Needed: the larger gear of a right-angle pair in a conveyor drive, 5,000 a year. Positions are along its shaft from the point where the two axes cross.

- Pinion: 11 teeth, module 2 at the heel, 35° right-hand spiral, 20° pressure angle, shift +0.35. The axes meet at 90°. Ratio 2.82.
- Shaft: seat 18.04 mm, shoulder at 7.5 mm, key 6 × 6 × 14 mm sunk 3.5 mm. A 22 mm spacer bears on the wheel at 25 mm.
- A parallel shaft 59.8 mm away carries a 51 mm spacer beside this wheel. It also carries a gear of 50 mm radius that ends at 5 mm, and whose hub, 30 mm in radius, ends at 7 mm.
- The workshop has no machine that generates bevel teeth.
- Peak torque 44 Nm at 176 rpm, in splashed oil.

The ratio gives 31 teeth and a tip diameter of 62.6 mm, which passes the neighbouring spacer with 3 mm of air. The face is 9.5 mm, just under a third of the 32.9 mm cone distance.

At mid-face the mesh carries 43.8 / 0.0265 = 1,650 N on a module of 1.4 mm. With a form factor of 2.5 that is about 310 MPa at the root, so the wheel is case-hardened 16MnCr5. Without a generator the teeth are ball-milled. Such a cutter cannot reach the bottom of a full-depth gap, so they are stubbed, with an addendum of 0.8 module.

I forge the blank, because the disc is twice as wide as its hub. The disc's back is flat at 18 mm, and a 30 mm hub runs on to 25 mm. The bore is thus 17.5 mm long, enough for the 14 mm key. The keyway is broached, and the bore is ground once the teeth are hard.

CAD program (CadQuery, mm):

```python
"""Bevel wheel."""

import math
import cadquery as cq

PRESSURE_ANGLE = 20
BEVEL_MODULE, BEVEL_TEETH, BEVEL_SPIRAL, BEVEL_BACKLASH = 2, (11, 31), 35, 0.1
BEVEL_FACE, BEVEL_SHIFT = 9.5, 0.35
BEVEL_ADDENDUM, BEVEL_DEDENDUMS = 0.8, (1, 0.95)  # stub teeth, whose roots a ball mill reaches
BEVEL_CONE = BEVEL_MODULE * math.hypot(*BEVEL_TEETH) / 2  # from the apex to the heel
LEAD_IN = 0.5
BEVEL_KEY = (6, 6, 14, 3.5, 2.8)
COUNTER_TEETH_Y = (-21, 7.5)
BEVEL_SEAT = 18
BEVEL_HUB_D = 30
BEVEL_HUB_Y = 25
BEVEL_BACK_Y = 18
SIDES = (-1, 1)


def tan(degrees):
    return math.tan(math.radians(degrees))


def polar(radius, degrees):
    return radius * math.cos(math.radians(degrees)), radius * math.sin(math.radians(degrees))


def turned(points):
    """The body of revolution about z of a half section given as radius and height."""
    return cq.Workplane("XZ").polyline(points).close().revolve(360, (0, 0, 0), (0, 1, 0))


class SpiralBevel:
    """One gear of the bevel pair, its apex at its origin and its teeth toward +z; in the middle of the face a gap stands on +x."""

    def __init__(self, teeth, mate, shift, hand, dedendum, crown=0):
        self.teeth, self.shift, self.hand, self.crown = teeth, shift, hand, crown
        self.cone = math.atan2(teeth, mate)
        self.tip = self.cone + math.atan(BEVEL_MODULE * (BEVEL_ADDENDUM + shift) / BEVEL_CONE)
        self.root = self.cone - math.atan(BEVEL_MODULE * (dedendum - shift) / BEVEL_CONE)

    def at(self, distance, angle):
        """Radius and height on the back cone that lies at this distance from the apex, at this angle from the axis."""
        reach = distance / math.cos(angle - self.cone)
        return reach * math.sin(angle), reach * math.cos(angle)

    def level(self, share):
        """The angle from the axis at this share of the tooth's height."""
        return self.root + (self.tip - self.root) * share

    def involute(self, angle):
        base = math.asin(math.sin(self.cone) * math.cos(math.radians(PRESSURE_ANGLE)))
        angle = max(angle, base)
        return math.acos(min(1, math.cos(angle) / math.cos(base))) / math.sin(base) - math.acos(min(1, math.tan(base) / math.tan(angle)))

    def spiral(self, distance):
        return self.hand * tan(BEVEL_SPIRAL) * math.log(distance / (BEVEL_CONE - BEVEL_FACE / 2)) / math.sin(self.cone)

    def flank(self, distance, angle, side):
        """The direction from the apex to a point of a gap's flank."""
        half = (math.pi / 2 - 2 * self.shift * tan(PRESSURE_ANGLE) + BEVEL_BACKLASH / BEVEL_MODULE) / self.teeth + self.involute(angle) - self.involute(self.cone)
        eased = self.crown * (2 * (BEVEL_CONE - distance) / BEVEL_FACE - 1) ** 2 / (distance * math.sin(self.cone))
        turn = self.spiral(distance) + side * (half + eased)
        return cq.Vector(math.sin(angle) * math.cos(turn), math.sin(angle) * math.sin(turn), math.cos(angle))

    def section(self, distance):
        """The gap's outline in the plane square to the pitch cone at this distance from the apex, without the ball mill's root fillets"""
        normal = cq.Vector(*polar(math.sin(self.cone), math.degrees(self.spiral(distance))), math.cos(self.cone))

        def point(angle, side):
            reach = distance
            for _ in range(4):
                way = self.flank(reach, angle, side)
                reach = distance / way.dot(normal)
            return way * reach

        left, right = ([point(self.level(1.1 * k / 7), side) for k in range(8)] for side in SIDES)
        over = (left[-1] + right[-1]) * 0.5 + ((left[-1] + right[-1]) - (left[0] + right[0])) * 0.2
        return cq.Wire.assembleEdges([
            cq.Edge.makeSpline(left),
            cq.Edge.makeThreePointArc(left[-1], over, right[-1]),
            cq.Edge.makeSpline(right[::-1]),
            cq.Edge.makeLine(right[0], left[0]),
        ])

    def gap(self):
        toe, heel = BEVEL_CONE - BEVEL_FACE - 1.5, BEVEL_CONE + 3.5
        return cq.Solid.makeLoft([self.section(toe + (heel - toe) * k / 5) for k in range(6)])


BEVEL_WHEEL = SpiralBevel(*BEVEL_TEETH[::-1], -BEVEL_SHIFT, -1, BEVEL_DEDENDUMS[1])


def keyed_bore(d, wide, reach, span):
    """A chamfered bore with its broached keyway on +x."""
    start, end = span
    bore = turned([(0, start), (d / 2 + LEAD_IN, start), (d / 2, start + LEAD_IN), (d / 2, end - LEAD_IN), (d / 2 + LEAD_IN, end), (0, end)])
    keyway = cq.Workplane(origin=(reach / 2, 0, start)).box(reach, wide, end - start, centered=(True, True, False))
    return bore.union(keyway)


def bevel_wheel_outline():
    """From the hub's front face over the teeth to the hub's back, measured from the apex."""
    gear, toe, hub = BEVEL_WHEEL, BEVEL_CONE - BEVEL_FACE, BEVEL_HUB_D / 2
    inner, skirt = gear.at(toe, gear.root - 0.03), gear.at(BEVEL_CONE, gear.root - 0.03)
    return [(hub - 1, COUNTER_TEETH_Y[1]), (hub + 1, inner[1]), inner, gear.at(toe, gear.tip), gear.at(BEVEL_CONE, gear.tip), skirt,
            (skirt[0], BEVEL_BACK_Y), (hub, BEVEL_BACK_Y), (hub, BEVEL_HUB_Y)]


def make_bevel_wheel():
    """The spiral teeth are ball-milled, and polished in a tumbler once hard, for want of a bevel generator and lapper"""
    span = COUNTER_TEETH_Y[1], BEVEL_HUB_Y
    gap = BEVEL_WHEEL.gap()
    gaps = cq.Workplane().polarArray(0, 0, 360, BEVEL_WHEEL.teeth).eachpoint(lambda loc: gap.moved(loc))
    return (
        turned([(0, span[0]), *bevel_wheel_outline(), (0, span[1])])
        .cut(gaps)
        .cut(keyed_bore(BEVEL_SEAT, BEVEL_KEY[0], BEVEL_SEAT / 2 + BEVEL_KEY[4], span))
    )


result = make_bevel_wheel()
```
